A sealed pipe crawler takes its power and its nitrogen through the rear wall of its hull, and this piece carries both fittings there; 60 are needed a year. Measured from the middle of the hull's flat rear face, x to the side and y up, that face is 118 mm wide and runs from y = −42 to +42, with the lid's end flush above it up to +52. The wall is 16 mm thick and has a 24 mm hole for wires at (0, 8) and an 8 mm gas hole at (20, −16). On the same centres sit a bulkhead connector, M20 x 1.5 with 12 mm of thread, and a fill valve, M10 x 1 with 7 mm of thread, each sealing on the outer face. The joint to the hull must hold against sewage at 10 m depth, 1 bar.

The valve sets the thickness. Its thread is 7 mm long and wider than the hull's 8 mm hole, so it must end inside the plate: 8 mm. That also gives the connector five turns of thread. The connector's longer end runs on into the 24 mm hole.

One O-ring encloses both holes. The valve's thread reaches 30.6 mm from the centre and the groove starts at 32.6 mm, so a 66 x 2.5 ring just clears it. Water presses the plate on with 0.1 MPa x 3,690 mm² = 370 N, and the hull's wall backs it, so it hardly bends.

Six M5 screws stand in two columns 88 mm apart, outside the ring, and end blind in the 16 mm wall. The plate is milled from 6061-T6, sealing face first, and anodised. If a fitting's thread is damaged, this plate is replaced and not the hull.

The top edge ends at y = +41, 1 mm below the lid. A plate that reached up to y = +50 would lie on the lid's end as well, 8 mm high and with no gap. A lid that stands a few tenths of a millimetre proud would then hold the plate off its O-ring, or jam on it when the lid is put on. At +41 the top edge still stands 5 mm beyond the groove.

The model, in FreeCAD:

```python
"""Rear plate. Its origin is the middle of the hull's rear face, with y up and z to the rear."""

import FreeCAD as App
import Part
from FreeCAD import Vector

CLEAR = {1.6: 1.8, 2: 2.4, 2.5: 2.9, 3: 3.4, 4: 4.5, 5: 5.5, 6: 6.6, 8: 8.4}  # clearance holes
GROOVE = {1.5: (2.1, 1.15), 2: (2.7, 1.55), 2.5: (3.3, 1.9)}  # width and depth for each O-ring cord
SIDES = (-1, 1)  # left, right
HULL_X = 59
REAR_W, REAR_H, REAR_T, REAR_RISE = 2 * HULL_X, 81, 8, 0.5  # its top edge stays 1 mm below the lid
REAR_SCREWS = [(s * 44, v) for s in SIDES for v in (-26, 0, 26)]
REAR_RING, TETHER_AT, VALVE_AT = 66, (0, 8), (20, -16)


def drill(shape, places, d, depth):
    """Cuts a round hole down into the face at each place."""
    return shape.cut([Part.makeCylinder(d / 2, depth, Vector(x, y, z - depth)) for x, y, z in places])


def ring_groove(shape, d, cord):
    """A groove in the front face for an O-ring whose middle line has the diameter d."""
    width, depth = GROOVE[cord]
    outer = Part.makeCylinder((d + width) / 2, depth)
    inner = Part.makeCylinder((d - width) / 2, depth)
    return shape.cut(outer.cut(inner))


plate = Part.makeBox(REAR_W, REAR_H, REAR_T, Vector(-REAR_W / 2, REAR_RISE - REAR_H / 2, 0))
plate = plate.makeFillet(6, [e for e in plate.Edges if abs(e.CenterOfMass.z - REAR_T / 2) < 0.01])
plate = plate.makeChamfer(1, [e for e in plate.Edges if e.CenterOfMass.z > REAR_T - 0.01])
plate = ring_groove(plate, REAR_RING + 2.5, 2.5)
plate = drill(plate, [(x, y, REAR_T) for x, y in REAR_SCREWS], CLEAR[5], REAR_T)
plate = drill(plate, [(*TETHER_AT, REAR_T)], 20, REAR_T)  # M20 x 1.5 for the bulkhead connector
plate = drill(plate, [(*VALVE_AT, REAR_T)], 10, REAR_T)  # M10 x 1 for the fill valve

result = plate
Part.show(result)
```
